An outdoor charger has one push key in its lid. Your part keeps water out round that key, to IP55, and brings the key back after each press. It works from -25 to +40 °C; 30,000 a year.

Heights are from the underside of the front panel, on the key's axis, outward positive.

- Key: about 8.9 mm across, with a groove from -1.2 to -0.4 whose neck is 7.8 mm. It moves 0.65 mm inward.
- Lid: a round pocket, 22.6 mm across, with its floor at -2. Round the pocket's edge runs a groove 2 mm wide, down to -3.5. The key passes through a 9.5 mm hole in the floor.
- Panel: 0.5 mm thick, glued over the pocket, with a 14.5 mm hole round the key.

A gloved finger must need less than 5 N in all, and the switch below already takes 2.6 N.

One piece has to seal at two edges and spring between them. Silicone does both, as it stays soft at -25 °C, and it is pressed in a two-part mould.

The outer rim is 2.5 mm wide in a 2 mm groove, a squeeze of 20%. Rubber needs somewhere to go, so the rim stops 0.5 mm above the groove's bottom and 0.2 mm under the panel.

At the key, a lip 0.8 mm thick fills the groove. Its 7.2 mm bore is stretched over the 7.8 mm neck. Above it a ring, 13.5 mm across, comes up level with the panel's face and clears the panel's hole by 0.5 mm all round.

A web 0.55 mm thick, with 2.3 mm free between ring and rim, is the spring. I expect it to add about 0.7 N to the switch's 2.6 N, still to be tested. It lies 0.8 mm above the pocket's floor, so the 0.65 mm stroke never reaches it. The mould parts under the web, which keeps flash off the rim's inner sealing wall.

The part in OpenSCAD (millimetres):

```openscad
// Key seal. A ring that sits in the key's groove, on a web that springs it back; the rim is squeezed into the lid's groove.

$fn = 96;

PANEL_T = 0.5;
POCKET = 2;
BUTTON_D = 9;
BUTTON_RING = 13.5;
BUTTON_FLANGE = 22.6;
BUTTON_NECK = 7.8;
// the key seal's lip, from the panel's underside
LIP_TOP = -0.4;
LIP_FOOT = -1.2;
// for the key seal
RIM_GROOVE_W = 2;
RIM_GROOVE_H = 1.5;
RIM_SQUEEZE = 0.5;

lip = BUTTON_NECK / 2 - 0.3;
bore = BUTTON_D / 2 - 0.1;
ring = BUTTON_RING / 2;
rim = (BUTTON_FLANGE + RIM_SQUEEZE) / 2;
web = rim - RIM_GROOVE_W - RIM_SQUEEZE;
foot = 0.5 - POCKET - RIM_GROOVE_H;

// Half section, in (radius, z) corners.
module seal_profile() {
    polygon([[lip, LIP_FOOT], [ring, LIP_FOOT], [ring, PANEL_T], [bore, PANEL_T], [bore, LIP_TOP], [lip, LIP_TOP]]);
    polygon([[ring, LIP_FOOT], [rim, LIP_FOOT], [rim, LIP_FOOT + 0.55], [ring, LIP_FOOT + 0.55]]);
    polygon([[web, foot], [rim, foot], [rim, -0.2], [web, -0.2]]);  // with room to bulge above and below
}

rotate_extrude() seal_profile();
```
